When the jet of a waterjet head hits the plate, water and garnet spray back up at the nozzle. I'd like a shield for that on each head. It sits on the focusing tube, a smooth carbide rod of 7.62 mm diameter.

From the tube's tip, the nozzle nut's lower face is 57 mm up; it is 16 mm across. A height probe's ring waits 33 mm up, round the tube, with a hole of 20 mm; the probe can lower it by 40 mm. The probe's flat stem stands 42 mm from the tube's axis. The shield has to stay between nut and ring and clear of the stem.

The head moves at 500 mm/s and tilts to 45 degrees. Focusing tubes wear out, so the operator must get the shield off and on by hand. Two per machine, 50 a year, plus spares.

Rubber answers both demands: it takes the impact of garnet by giving way, and it holds on the tube without any clamp. The disc is cut by laser from 6 mm sheet, so it needs no mould.

Its hole is 7.02 mm, 0.6 mm less than the tube. That stretches the rubber by some 9 %, enough grip for a disc of about 23 g when the head tilts or stops, yet it still pushes on by hand. The disc can't pass through the ring's 20 mm hole, so with pump and air shut off, and the pressure let out of both the water and the air line, the operator first pulls the ring right down. The ring then stands 40 - 33 = 7 mm below the tip, and the 6 mm disc slips in between from the side.

The diameter is 64 mm. This is four times the width of the nut's lower face and leaves 10 mm to the probe's stem. Pushed up against the nut, the disc ends 51 mm above the tip, so 18 mm stays free over the waiting ring.

Both faces are alike, so it can be turned over when one side is worn.

CAD program (FreeCAD, mm):

```python
"""Splash disc. Its upper face, which meets the nut 57 mm above the tube's tip, is at z = 0."""

import FreeCAD as App
import Part
from FreeCAD import Vector

DOWN = Vector(0, 0, -1)
FOCUS = (7.62, 76.2, 0.76)  # standard focusing tube: diameter, length, bore
SPLASH = (64, 6)


def rod(d, length, way, spot):
    return Part.makeCylinder(d / 2, length, spot, way)


disc = rod(*SPLASH, DOWN, Vector(0, 0, 0))
disc = disc.cut(rod(FOCUS[0] - 0.6, SPLASH[1], DOWN, Vector(0, 0, 0)))

result = disc
Part.show(result)
```
